Lid and rear wall of a fan-cooled power unit that slides into a bay 42 high. x from the centreline, y back from the front, z up from the underside.
- Open steel box, 105 x 269, 103.4 inside. Flanges at z 37.8, inward to x ±49.5, and to x ±45.6 for a length of 9 at each screw.
- M3 threads there: x −48.3 at y 75, 150, 225; x 48.3 at y 65, 150, 225. Pan heads 5.6 x 2.4.
- Locating tabs in both flanges, y 39.5–53.5, top z 38.6. The right flange is also at 38.6 up to y 21.
- M3 threads at z 40.8, y 5, x −37, −26, 0; low heads 5.6 x 0.6.
- Hook through the lid: x −12.2 to −6.6, y 2.2–5.1.
- Fan panel: x 5.3–45.3, y 0–1, up to z 41.5.
- Rear: card at x −47 to 37, z 5–7; floor ends at y 267.5.
- 7.5 l/s leaves rearward; no 12 mm finger enters.
- 200,000 a year.

The lid must hold six pan heads and still clear the bay. I stamp it from 0.8 galvanised steel in a progressive die, top at z 41.6, with both long edges stepped down 3 mm onto the flanges. The pan heads then end at 41.0. Each head is wider than the step allows, so pockets 8 long are cut in the risers. The three front screws are countersunk flush.

Slots with 0.4 play drop over the two tabs. A window from x 5 to the right edge, 21.5 deep, clears the fan panel and the raised flange, and a small slot takes the hook.

The rear wall folds down from the same sheet, so it needs no joint. It has 38 vents of 8 x 5.5, too low for a 12 mm finger. Two legs reach down on either side of the card, 0.7 behind the floor's edge. If someone pushes the wall in, they land on the floor.

The model, in CadQuery:

```python
"""Cover."""

import math
import cadquery as cq

W, L, H = 105, 269, 41.6
T, R = 0.8, 0.65  # sheet of base and cover, inside radius
BEND = R + T
RELIEF = 1
STEP = 3  # the cover's edges lie this far below its top
RISER_X = 46.5
SEAM_Z = H - STEP - T  # where the cover lies on the base
FLANGE_X = 49.5  # inner edge of the base's flanges and tabs; the board goes in between them
EDGE_X = 48.3
EDGE_SCREWS = [(-EDGE_X, y) for y in (75, 150, 225)] + [(EDGE_X, y) for y in (65, 150, 225)]
POCKET_X, POCKET_L = (44.9, 48), 8  # cut-outs in the risers for the screw heads
SLIT = 1  # the screws' notches open to the edge
TAB_Y = (39.5, 53.5)  # tabs that locate the cover
TAB_PLAY = 0.4
WINDOW_X, WINDOW_Y = 5, 21.5
FRONT_Y = 5
TOP_SCREWS = [(x, FRONT_Y) for x in (-37, -26, 0)]
SLOT = (-12.4, 2, -6.4, 5.3)
VENT, VENT_PITCH, VENT_COUNT, VENT_Z = (8, 5.5), (9.8, 7), (10, 4), 24.8
REAR_Z, REAR_X = (9.7, 37.1), 51.5  # the rear wall's wings
LEGS = [(-50.4, -47.8), (38, 50.4)]
LEG_Z = 0.1
M3_CLEAR = 3.4
SINK_D, SINK_HOLE = 5.6, 4.4  # countersinks for low heads


def across(y):
    """The plane at y, with x and z as its axes; it faces the front."""
    return cq.Workplane("XZ", origin=(0, y, 0))


def rect(plane, u0, v0, u1, v1, grow=0):
    return plane.moveTo((u0 + u1) / 2, (v0 + v1) / 2).rect(abs(u1 - u0) + 2 * grow, abs(v1 - v0) + 2 * grow)


REAR_NECK = RISER_X - R - T / 2 - RELIEF
VENTS = [((i - (VENT_COUNT[0] - 1) / 2) * VENT_PITCH[0], VENT_Z + (k - (VENT_COUNT[1] - 1) / 2) * VENT_PITCH[1])
         for i in range(VENT_COUNT[0]) for k in range(VENT_COUNT[1]) if k < VENT_COUNT[1] - 1 or 0 < i < VENT_COUNT[0] - 1]

top, low = H - T / 2, SEAM_Z + T / 2
inner, outer = RISER_X - T / 2, RISER_X + T / 2  # faces of the risers


def is_bend(edge):
    return abs(edge.Center().x) < (outer + W / 2) / 2


def is_inside(edge):
    return low < edge.Center().z < top


cover = (
    across(L)
    .polyline([
        (-W / 2, SEAM_Z), (-inner, SEAM_Z), (-inner, H - T), (inner, H - T), (inner, SEAM_Z), (W / 2, SEAM_Z),
        (W / 2, SEAM_Z + T), (outer, SEAM_Z + T), (outer, H), (-outer, H), (-outer, SEAM_Z + T), (-W / 2, SEAM_Z + T),
    ])
    .close()
    .extrude(L)
)
cover = cover.edges("|Y").filter(lambda e: is_bend(e) and is_inside(e)).fillet(R)
cover = cover.edges("|Y").filter(lambda e: is_bend(e) and not is_inside(e)).fillet(BEND)

seam = cq.Workplane("XY", origin=(0, 0, SEAM_Z))
openings = [
    rect(seam, WINDOW_X, 0, W / 2, WINDOW_Y),
    rect(seam, *SLOT),
    rect(seam, -REAR_NECK - RELIEF, L - BEND - RELIEF / 2, REAR_NECK + RELIEF, L),
]
cuts = [(WINDOW_X, 0, W / 2, WINDOW_Y), SLOT]
cuts.append((-REAR_NECK - RELIEF, L - BEND - RELIEF / 2, REAR_NECK + RELIEF, L))
for side in (-1, 1):
    cuts.append((side * FLANGE_X, TAB_Y[0], side * W / 2, TAB_Y[1], TAB_PLAY))
for x, y in EDGE_SCREWS:
    cuts.append((math.copysign(POCKET_X[0], x), y - POCKET_L / 2, math.copysign(POCKET_X[1], x), y + POCKET_L / 2))
    cuts.append((x, y - SLIT / 2, math.copysign(W / 2, x), y + SLIT / 2))
for cut in cuts:
    cover = cover.cut(rect(cq.Workplane("XY", origin=(0, 0, SEAM_Z)), *cut).extrude(STEP + T))
cover = cover.cut(
    cq.Workplane("XY", origin=(0, 0, SEAM_Z)).pushPoints(EDGE_SCREWS).circle(M3_CLEAR / 2).extrude(STEP + T)
)

# rear wall
neck_y = L - BEND - RELIEF / 2
neck = (
    cq.Workplane("YZ")
    .polyline([(neck_y, H), (L, H), (L, REAR_Z[1]), (L - T, REAR_Z[1]), (L - T, H - T), (neck_y, H - T)])
    .close()
    .extrude(REAR_NECK, both=True)
    .edges(cq.selectors.NearestToPointSelector((0, L - T, H - T)))
    .fillet(R)
    .edges(">Y and >Z")
    .fillet(BEND)
)
rear = rect(across(L), -REAR_X, REAR_Z[0], REAR_X, REAR_Z[1]).extrude(T)
for left, right in LEGS:
    rear = rear.union(rect(across(L), left, LEG_Z, right, REAR_Z[0]).extrude(T))
vents = across(L).pushPoints(VENTS).rect(*VENT).extrude(T).edges("|Y").fillet(1)
cover = cover.union(neck).union(rear).cut(vents)

cover = (
    cover.copyWorkplane(cq.Workplane("XY", origin=(0, 0, H)))
    .pushPoints(TOP_SCREWS)
    .cskHole(SINK_HOLE, SINK_D, 90)
)

result = cover
```
